One of two side members of a tilting wheel frame; 192 are made a year. Datum is the wheel's axis on the inner face, y up. A stub axle fits outside with a 60 mm pilot, 150 mm flange and eight M12 screws on a 124 circle, and brings 47 kN, 145 mm out from its seat. A geared motor fits inside, with a 130 mm pilot and four M12 bolts on a 185 circle, at 0° and 90°; its axis must adjust from x −290 to −305. Cross members 30 mm thick meet the inner face from x ±144 outwards, y −105 to 120. A strap is welded to that face too, from x −60 to 60 and y −99 to −59, behind the lowest axle screw. Guards need M8 threads at (0, 195), (138, 138), (−439, −45) and (−439, 70). The opposite geared motor, up to 105 in radius, must slide in past the other end at x 292 or beyond. Stay within y −130 to 230 and 520 mm of the swivel axis, 160 mm inboard.

The axle's overhang rules this plate: 47 kN · 145 mm = 6.8 kN m. Half goes to each cross member as twist, and on 300 × 28 mm that is 3.4 · 10⁶/(300 · 28²/3) = 43 MPa. The screws need depth as well, so the plate is 30 mm thick S355, which welds well.

The blank is flame-cut. Bore, slots, axle seat and its M12 threads are machined after the frame is welded, so welding can't shift them, nor the strap's seam fill the lowest thread. The seat is faced 2 mm deep over 154 mm, which leaves 28 mm for the M12 threads.

The motor's pilot sits in a slot 130.2 mm wide with 15 mm of travel, and its four bolts have slots to match. That gives the whole adjustment without loose parts.

The outline reaches x −453 round the motor but stops at 185 on the other side, so that the opposite motor can slide past. A hump to y 212 carries the upper guard screw. The long end has 70 mm corners and reaches 491 mm from the swivel axis, inside the limit of 520.

CAD program (OpenSCAD, mm):

```openscad
// Side plate. Its origin lies on the wheel's axis; z points out to the wheel.

$fn = 192;
eps = 0.01;

CLEAR_12 = 13.5;
LEAD = 1;
ROCKER_T = 30;
SPOT = 2;
SIDE_END = 453;
SIDE_TAIL = 185;
SIDE_DOWN = 120;
SIDE_UP = 212;
SIDE_SHOULDER = 150;
SIDE_HUMP = 125;
SIDE_R = 70;
AXLE_PILOT = 60;
AXLE_FLANGE = 150;
AXLE_SCREWS = ring(124, 8);
DRIVE_X = 292;
// the geared motor slides in slots, in to close a new chain and out for 2.2% of wear
SLACKEN = 2;
TAKE_UP = 13;
REDUCER_PILOT = 130;
REDUCER_SCREWS = ring(185, 4);
GUARD_R = 172;
GUARD_SCREWS = [for (a = [90, 45]) (GUARD_R + 23) * [cos(a), sin(a)]];
COVER_END = 417;
COVER_SCREWS = [[-COVER_END - 22, -45], [-COVER_END - 22, 70]];

SLOT_X = -DRIVE_X - (TAKE_UP - SLACKEN) / 2;
SLOT_TRAVEL = TAKE_UP + SLACKEN;
REDUCER_SLOT = REDUCER_PILOT + 0.2;

// Places on a bolt circle.
function ring(d, count) =
    [for (i = [0 : count - 1]) d / 2 * [cos(360 * i / count), sin(360 * i / count)]];

function xy(p) = [p[0], p[1]];
function unit(v) = v / norm(v);

// Points of the arc that rounds convex corner c between a and b, counterclockwise.
function rounded(a, c, b, r) =
    let (
        u = unit(a - c),
        v = unit(b - c),
        centre = c + unit(u + v) * 2 * r / norm(u - v),
        start = atan2(-u[1], -u[0]) - 90,
        turn = acos(-u * v),
        steps = ceil($fn * turn / 360)
    )
    [for (i = [0 : steps])
        let (t = start + turn * i / steps) centre + r * [cos(t), sin(t)]];

// A closed convex polygon, counterclockwise; a third number rounds that corner.
module outline(points) {
    n = len(points);
    polygon([
        for (i = [0 : n - 1])
            let (p = points[i])
            each len(p) > 2
                ? rounded(xy(points[(i + n - 1) % n]), xy(p), xy(points[(i + 1) % n]), p[2])
                : [p]
    ]);
}

module circles(d, places) {
    for (p = places) translate(p) circle(d = d);
}

// A slot along X; travel is the distance between its end centres.
module slot(travel, d) {
    hull()
        for (x = [-travel / 2, travel / 2]) translate([x, 0]) circle(d = d);
}

module profile() {
    difference() {
        outline([
            [-SIDE_END, 15 - SIDE_DOWN, SIDE_R],
            [-DRIVE_X, -SIDE_DOWN],
            [SIDE_TAIL, -SIDE_DOWN, 10],
            [SIDE_TAIL, SIDE_SHOULDER, 30],
            [SIDE_HUMP, SIDE_UP, 30],
            [-SIDE_HUMP, SIDE_UP, 30],
            [-SIDE_END, SIDE_SHOULDER, SIDE_R]
        ]);
        circle(d = AXLE_PILOT);
        circles(12, AXLE_SCREWS);
        translate([SLOT_X, 0]) {
            slot(SLOT_TRAVEL, REDUCER_SLOT);
            for (p = REDUCER_SCREWS) translate(p) slot(SLOT_TRAVEL, CLEAR_12);
        }
        circles(8, concat(GUARD_SCREWS, COVER_SCREWS));
    }
}

difference() {
    linear_extrude(height = ROCKER_T) profile();

    // Spot face for the axle flange
    translate([0, 0, ROCKER_T - SPOT])
        cylinder(d = AXLE_FLANGE + 4, h = SPOT + eps);

    // Lead-in of the axle pilot
    translate([0, 0, ROCKER_T - SPOT - LEAD - eps])
        cylinder(r1 = AXLE_PILOT / 2 - eps, r2 = AXLE_PILOT / 2 + LEAD + eps, h = LEAD + 2 * eps);
}
```
